The handle of a circuit breaker is carried by a U-shaped steel fork that rocks between two frame plates. Each of its legs needs a pivot.
- Datum: the frame plate's inner face, on the fork's axis.
- The plate is 1.2 mm thick with a 3.0 mm hole. The pivot is fixed in it for life, before the fork goes in.
- The fork's leg is 1.5 mm thick with a 4.0 mm hole, and runs 0.1 mm from the plate.
- Toggle links sweep across the axis between the legs when the contacts open, so nothing may cross there.
- Outside the plate, the case wall is 0.8 mm away.
- The fork rocks through up to 28° at each switching. Two springs press it down with an estimated 390 N at their peak, shared by both pivots.
- Indoors, greased at assembly.
- 200,000 a year.

A single pin through both legs would be simpler, but the toggle links pass through its place. So each leg turns on its own short stub, riveted into the frame plate.

The stub's body is 3.9 mm in the fork's 4.0 mm hole. It is 1.6 mm long: the leg's 1.5 plus the 0.1 gap, which brings it flush with the leg's inner face. It needs no head there, because the plate on the other side keeps the fork from sliding off.

A 3.0 mm tenon goes through the plate, and the step to 3.9 gives a shoulder to rivet against. The riveted head is only 0.5 mm high, which leaves 0.3 mm to the case wall.

Half of 390 N, acting 0.85 mm from the shoulder, bends the tenon to 195 x 0.85 / 2.65 = 63 MPa. Bolt steel bears that easily and is ductile enough to rivet. Cold heading forms the step without waste at 200,000 a year, and zinc protects it.

CAD program (OpenSCAD, mm):

```openscad
// Fork pivot.

$fn = 96;

PIN_D = 4;
STEEL_T = 1.2;
HEAD_H = 0.5;
FORK_X = 12.8;
FRAME_X = 14.4;

// Diameters of the body and of the tenon that is riveted
d = PIN_D - 0.1;
tenon = 3;

staked = true;

// Half the section of a low head that starts at this height, or of the length that gives it.
function riveted_end(d, at, staked = true) =
    staked
        ? [[d / 2, at], [0.7 * d, at], [0.7 * d, at + HEAD_H], [0, at + HEAD_H]]
        : [[d / 2, at + 2 * HEAD_H], [0, at + 2 * HEAD_H]];

function pivot_profile(staked = true) = concat(
    [[0, FORK_X - FRAME_X], [d / 2, FORK_X - FRAME_X], [d / 2, 0], [tenon / 2, 0]],
    riveted_end(tenon, STEEL_T, staked)
);

rotate_extrude()
    polygon(pivot_profile(staked));
```
